At the free end of a positioner's arm there is a box with a gear reducer in it. The reducer goes in and comes out through the arm's end, and its grease plugs are reached from there too. This opening needs a cover.

Datum: on the arm's end face, midway across, at the outer face of the wall that carries the reducer; u runs toward the back.
- Carrying wall: u = 0 to 20 mm. Back wall: u = 128 to 140 mm.
- Side walls: 12 mm thick, outer faces 142 mm each side of the middle.
- M6 threads, 14 mm deep, at u = 10 and 134, each 100 mm either side of the middle.
- One M8 thread, 18 mm deep, in the carrying wall at u = 10 in the middle, for an eye bolt when the arm is craned. With reducer, motor and faceplate the arm weighs about 145 kg, and it lies within 10° of level as it is craned on or off.

No load in use; spatter and knocks from fixtures. 120 a year.

Since the reducer needs the whole end of the box, the cover is a plain removable plate over all four walls: 142 × 284 mm. It is flush with the carrying wall and the sides, and stands 2 mm past the back wall.

I use 6 mm S235. Spatter and a knock from a fixture won't dent it as they would thin sheet, and it lies flat on the walls without folded edges. Laser cutting makes the outline and all the holes at once.

Four 6.6 mm holes take M6 × 16 screws, which leaves 10 mm in the threads. A fifth hole of 9 mm lies over the M8 thread, so an eye bolt with a long shank can be screwed into the wall without taking the cover off. The lifting load then goes into the wall and not into the cover. It must be a high-tensile swivel eye bolt, rated for at least 200 kg with the pull across its shank, which covers the arm's whole 145 kg. A common M8 one won't do: it may carry 140 kg in line with its shank, and must not be pulled across it, as it is here with the arm nearly level. A second sling round the arm's root keeps it so. A shank of 20 mm leaves 14 mm in the thread.

The corners have a 3 mm radius. The piece is small enough to tumble, which breaks every edge that a hand meets during greasing; then it is painted.

The part in build123d (millimetres):

```python
"""Tip cover. x = -1145 - u, y runs across the arm from its middle, and z = 0 lies on the arm's end face."""

from build123d import *

def grid(xs, ys):
    return [(x, y) for x in xs for y in ys]


def both(size):
    return -size, size


CLEAR = {4: 4.5, 5: 5.5, 6: 6.6, 8: 9, 10: 11, 12: 13.5, 16: 17.5, 20: 22}
WEB = 20
HEAD_WEB_Y = -1145
HEAD_ARM_Z = 142
HEAD_TIP_Y = -1285
TIP_T = 6
BOX_BACK_T = 12
TIP_SCREW_Z = both(100)
TIP_SCREWS = grid([HEAD_TIP_Y + BOX_BACK_T / 2, HEAD_WEB_Y - WEB / 2], TIP_SCREW_Z)
TIP_EYE = (HEAD_WEB_Y - WEB / 2, 0)  # takes an eye bolt


def holes(points, d, on=Plane.XY, depth=None):
    with Locations(on), Locations(*points):
        Hole(d / 2, depth)


def outline(points, corner=0):
    with BuildSketch() as sketch:
        Polygon(*points, align=None)
        if corner:
            fillet(sketch.vertices(), corner)
    return sketch.sketch


def panel(size, at=(0, 0), corner=0):
    return outline([(at[0] + i * size[0] / 2, at[1] + j * size[1] / 2) for i, j in ((-1, -1), (1, -1), (1, 1), (-1, 1))], corner)


def span(xs, ys, corner=0):
    return panel((xs[1] - xs[0], ys[1] - ys[0]), (sum(xs) / 2, sum(ys) / 2), corner)


with BuildPart() as part:
    extrude(span((HEAD_TIP_Y - 2, HEAD_WEB_Y), both(HEAD_ARM_Z), 3), TIP_T)
    holes(TIP_SCREWS, CLEAR[6])
    holes([TIP_EYE], CLEAR[8])

result = part.part
```
